We need the side walls of the box that guides a CNC router's tool up and down. Datum is the lifting screw's axis at mid height. The floor and roof are 12 mm plates, 173 mm apart, from 23 mm ahead of the axis to 20 mm behind it. The back wall is 9 mm thick with its front face 18 mm behind.

The box may be 106 mm wide outside, and an 86 mm wide slide body must pass inside it without touching. The slide also has a front plate and flanges up to 110 mm wide, which cross the side walls anywhere from the front to 8 mm ahead of the axis and travel the full height between floor and roof. At the ends of the cross travel a wall meets the gantry as its stop, at up to 430 N. Make 400 a year, left and right.

With 106 mm outside and 86 mm inside, each wall has 10 mm at most. A sheet of 9 mm birch plywood leaves 1 mm to the slide body on each side. The wall is routed from its inner face.

The wide part of the slide has to cross it, so the front is cut away 23 mm deep over the whole 173 mm between floor and roof. That leaves a C: a post 27 mm wide behind, and a 12 mm arm at top and bottom. The slide's flanges pass 8 mm ahead of the post, so the 8 mm corner radii stay out of their way.

Rebates 2 mm deep take the floor, the roof and the back wall, and square the box as it is screwed up. The eight screw holes are countersunk, which keeps the outer face flat where it meets the gantry. The whole shape is alike above and below its middle, so turning it over gives the other hand and one program cuts both.

The part in build123d (millimetres):

```python
"""Cheek. Alike above and below its middle, so that one piece serves both sides.

Lies on its outer face, z = 0; x runs back from the lifting screw's axis, y up from mid height."""

from build123d import *

PLY, THIN = 12, 9
SHALLOW = 2
BIG, SMALL = 3.5, 3  # wood screws
WOOD_CLEAR = {BIG: 3.8, SMALL: 3.2}
CARRIAGE_HEIGHT = 197
CARRIAGE_FRONT, CARRIAGE_REAR = -23, 27
DECK_Z = (CARRIAGE_HEIGHT - PLY) / 2
CHEEK_ROUND = 8
CHEEK_DECK_SCREW_X, CHEEK_BACK_SCREW_Z = [-15, 9], [-82, -17, 17, 82]
PX = (1, 0, 0)
PY = (0, 1, 0)
PZ = (0, 0, 1)
NZ = (0, 0, -1)


def at(origin, z=PZ, x=None):
    """A place whose z axis points along z."""
    return Location(Plane(origin, x_dir=x or (PY if z[0] else PX), z_dir=z))


def screw_holes(points, size):
    """Clearance holes for wood screws, countersunk on the underside."""
    with Locations(*[at((x, y, 0), NZ) for x, y in points]):
        CounterSinkHole(WOOD_CLEAR[size] / 2, size, counter_sink_angle=90)


def rebates(fields, level, depth):
    """Fields (x0, y0, x1, y1) sunk into the face at that level."""
    for x0, y0, x1, y1 in fields:
        with Locations(((x0 + x1) / 2, (y0 + y1) / 2, level)):
            Box(x1 - x0, y1 - y0, 2 * depth, mode=Mode.SUBTRACT)


HALF_HEIGHT = CARRIAGE_HEIGHT / 2
CHEEK_REBATES = [(CARRIAGE_REAR - THIN, -HALF_HEIGHT, CARRIAGE_REAR, HALF_HEIGHT), *[(CARRIAGE_FRONT, z - PLY / 2, CARRIAGE_REAR, z + PLY / 2) for z in (-DECK_Z, DECK_Z)]]
CHEEK_SCREWS = [(x, s * DECK_Z) for s in (-1, 1) for x in CHEEK_DECK_SCREW_X] + [(CARRIAGE_REAR - THIN / 2, z) for z in CHEEK_BACK_SCREW_Z]

with BuildPart() as cheek:
    with BuildSketch():
        with Locations((CARRIAGE_FRONT, 0)):
            Rectangle(CARRIAGE_REAR - CARRIAGE_FRONT, CARRIAGE_HEIGHT, align=(Align.MIN, Align.CENTER))
            RectangleRounded(-2 * CARRIAGE_FRONT, CARRIAGE_HEIGHT - 2 * PLY, CHEEK_ROUND, mode=Mode.SUBTRACT)
    extrude(amount=THIN)
    rebates(CHEEK_REBATES, THIN, SHALLOW)
    screw_holes(CHEEK_SCREWS, SMALL)

result = cheek.part
```
